The door of this incubator can be hung on either side, so case and door each have a spare cable hole. Close those holes with a part that can be fitted and pulled out by hand when the door changes sides.
- Hole: 34 x 12 mm with 3 mm corner radii, in steel sheet 1.21 mm thick.
- Only the outer face of the sheet can be reached.
- With the door shut, case and door stand 10 mm apart. The part must not touch the face opposite.
- It must cover the hole's cut edge and keep splashes out of the insulation behind.
- It is wiped with water and 70% ethanol.
- Two per cabinet, 1200 a year.

A soft plug that snaps in from one side needs no screw and no access from behind. EPDM stands water and ethanol and can be pressed in a simple shut mould.

The head is 44 x 24 mm, so it covers the sheet by 5 mm at the ends and 6 mm along the sides. It is 2.5 mm thick, which leaves 7.5 mm to the face opposite, and its upper edge is rounded by 1 mm.

Below the head a 34 x 12 mm skirt fills the hole. Behind the sheet it swells by 0.6 mm all round into a barb, leaving a 1.31 mm groove for the 1.21 mm sheet. The barb tapers at 15° towards its end, which takes off 0.45 mm a side over its 1.69 mm. The end is still 0.15 mm a side larger than the hole, so it doesn't drop in by itself: one end of the plug is tucked in first, and the rest is pressed in after it.

The skirt is hollow, with 2 mm walls. A solid plug would have to be squeezed bodily through the hole; these walls fold inward. The barb is an undercut in the mould, but the rubber strips off it without a slide.

The part in OpenSCAD (millimetres):

```openscad
// Cap.

$fn = 96;

SHEET = 1.21;
CAP_HOLE = [34, 12];

w = CAP_HOLE[0];
h = CAP_HOLE[1];

plate = [44, 24];
plate_r = 5;
plate_t = 2.5;
edge_r = 1;
depth = 3;
barb_r = 3.6;
barb_top = -SHEET - 0.1;
barb_h = depth + barb_top;
taper = 15;
eps = 0.01;

module rectangle_rounded(x, y, r) {
    offset(r = r) square([x - 2 * r, y - 2 * r], center = true);
}

module at_corners(x, y, r) {
    for (sx = [-1, 1], sy = [-1, 1])
        translate([sx * (x / 2 - r), sy * (y / 2 - r), 0]) children();
}

module cover() {
    hull()
        at_corners(plate[0], plate[1], plate_r)
            rotate_extrude()
                hull() {
                    square([plate_r, plate_t - edge_r]);
                    square([plate_r - edge_r, plate_t]);
                    translate([plate_r - edge_r, plate_t - edge_r]) circle(r = edge_r);
                }
}

module plug() {
    translate([0, 0, -depth])
        linear_extrude(depth + eps) rectangle_rounded(w, h, 3);

    // a barb behind the sheet
    translate([0, 0, -depth])
        hull()
            at_corners(w + 1.2, h + 1.2, barb_r)
                cylinder(h = barb_h, r1 = barb_r - barb_h * tan(taper), r2 = barb_r);
}

union() {
    cover();
    difference() {
        plug();
        translate([0, 0, -depth - eps])
            linear_extrude(depth + 3 * eps) rectangle_rounded(w - 4, h - 4, 1);
    }
}
```
